- Toothed pulley for the belt drives in a robot's wrist, used on two motor shafts and one cross shaft. Distances are from the motor's mounting face.
- Shaft: 10 mm, shoulder at 7, end at 23, with an M4 thread in its end. The key is 3 mm wide, stands 1.2 mm proud and bears over at least 7 mm.
- Belt: HTD 5M, 9 mm wide, centred at 16.5. The ratio needs 20 teeth.
- A loose disc, 36 mm in diameter and 3 thick, goes on the outer end under the end screw.
- Endless belt, slid on from the outer end.
- 2 N m peak, 5,700 rpm.
- Dry, closed room.
- 300 a year, three per robot.

Twenty teeth at 5 mm pitch give a 31.8 mm pitch diameter and a rim of 30.7. At 2 N m the belt pulls with only 126 N, so aluminium is strong enough and keeps the inertia low at 5,700 rpm. The key presses with 400 N on 8.4 mm², or 48 MPa, which 6061 bears.

The blank is turned with one 36 mm flange on the inner side. The outer side stays open so that the belt slides on, and the loose disc then becomes the second flange. The toothed face is 13 mm wide for a 9 mm belt.

The pulley ends at 23.5, half a millimetre beyond the shaft. The end screw therefore clamps the pulley against the shoulder and doesn't bottom on the shaft. The grooves are milled with the round HTD root, flared flanks and 0.5 mm tip radii, so the belt's teeth enter without scraping.

The model, in FreeCAD:

```python
"""Small pulley."""

import math

import FreeCAD as App
import Part
from FreeCAD import Vector

HUB_PLAY = 0.02
SMALL_MOTOR = dict(shaft=10, shoulder=7, end=23, key=3)
KEY_PROUD = {24: 3, 19: 2.5, 10: 1.2}  # DIN 6885 keys
BELT_PITCH = 5
SMALL_PULLEY = 20


def outline(corners):
    """A face from corners (u, v) or (u, v, radius)."""
    points, legs = [Vector(c[0], c[1], 0) for c in corners], []
    for k, (p, c) in enumerate(zip(points, corners)):
        if len(c) < 3:
            legs.append((p,))
            continue
        radius = c[2]
        a = (points[k - 1] - p).normalize()
        b = (points[(k + 1) % len(points)] - p).normalize()
        half = a.getAngle(b) / 2
        reach = radius / math.tan(half)
        middle = (a + b).normalize() * (radius * (1 / math.sin(half) - 1))
        legs.append((p + a * reach, p + middle, p + b * reach))
    edges = []
    for leg, following in zip(legs, legs[1:] + legs[:1]):
        if len(leg) > 1:
            edges.append(Part.Arc(*leg).toShape())
        edges.append(Part.LineSegment(leg[-1], following[0]).toShape())
    return Part.Face(Part.Wire(edges))


def turned(profile):
    """Revolves corners (radius, level)."""
    points = [Vector(r, 0, h) for r, h in profile]
    face = Part.Face(Part.makePolygon(points + points[:1]))
    return face.revolve(Vector(0, 0, 0), Vector(0, 0, 1), 360)


def steps(outside, inside, edge=0.5):
    """The profile of a turned piece from runs (diameter, from, to), in rising order, with its ends chamfered."""
    def side(runs, way):
        points = [(d / 2, z) for d, a, b in runs for z in (a, b)]
        (r0, z0), (r1, z1) = points[0], points[-1]
        return [(r0 - way * edge, z0), (r0, z0 + edge), *points[1:-1], (r1, z1 - edge), (r1 - way * edge, z1)]
    return side(outside, 1) + side(inside, -1)[::-1]


def keyway(width, reach, a, b):
    return Part.makeBox(reach, width, b - a, Vector(0, -width / 2, a))


def key_reach(motor):
    return motor["shaft"] / 2 + KEY_PROUD[motor["shaft"]] + 0.2


def pitch_r(teeth):
    return teeth * BELT_PITCH / (2 * math.pi)


PULLEY_LAND, GROOVE_R, GROOVE_DEPTH, GROOVE_FLARE, GROOVE_TIP, GROOVE_MOUTH = 0.57, 1.6, 2.2, 6, 0.5, 4.5  # HTD 5M (ISO 13050, H5M)
HUB_PROUD = 0.5
PULLEY_FLANGE = 36
SMALL_FACE = (10.5, SMALL_MOTOR["end"] + HUB_PROUD)
SMALL_PULLEY_PROFILE = steps(
    [(16, SMALL_MOTOR["shoulder"], 9), (PULLEY_FLANGE, 9, SMALL_FACE[0]), (2 * (pitch_r(SMALL_PULLEY) - PULLEY_LAND), *SMALL_FACE)],
    [(SMALL_MOTOR["shaft"] + HUB_PLAY, SMALL_MOTOR["shoulder"], SMALL_FACE[1])],
    0.3,
)


def groove_face(teeth):
    """A round root, flanks that flare and rounded tips, open to the outside."""
    rim, flare = pitch_r(teeth) - PULLEY_LAND, math.radians(GROOVE_FLARE)
    apex = rim - GROOVE_DEPTH + GROOVE_R - GROOVE_R / math.sin(flare)
    mouth = math.sqrt(rim ** 2 - (GROOVE_MOUTH / 2) ** 2)
    tip = (mouth - apex) * math.tan(flare)
    side = GROOVE_MOUTH / 2 + GROOVE_R
    return outline([
        (apex, 0, GROOVE_R),
        (mouth, -tip, GROOVE_TIP),
        (mouth, -side),
        (rim + 2 * GROOVE_R, -side),
        (rim + 2 * GROOVE_R, side),
        (mouth, side),
        (mouth, tip, GROOVE_TIP),
    ])


def grooves(teeth, a, b):
    groove = groove_face(teeth).translated(Vector(0, 0, a)).extrude(Vector(0, 0, b - a))
    return [groove.rotated(Vector(0, 0, 0), Vector(0, 0, 1), 360 * k / teeth) for k in range(teeth)]


pulley = turned(SMALL_PULLEY_PROFILE)
for groove in grooves(SMALL_PULLEY, *SMALL_FACE):
    pulley = pulley.cut(groove).removeSplitter()
pulley = pulley.cut(keyway(SMALL_MOTOR["key"], key_reach(SMALL_MOTOR), SMALL_MOTOR["shoulder"], SMALL_FACE[1]))

result = pulley.removeSplitter()
Part.show(result)
```
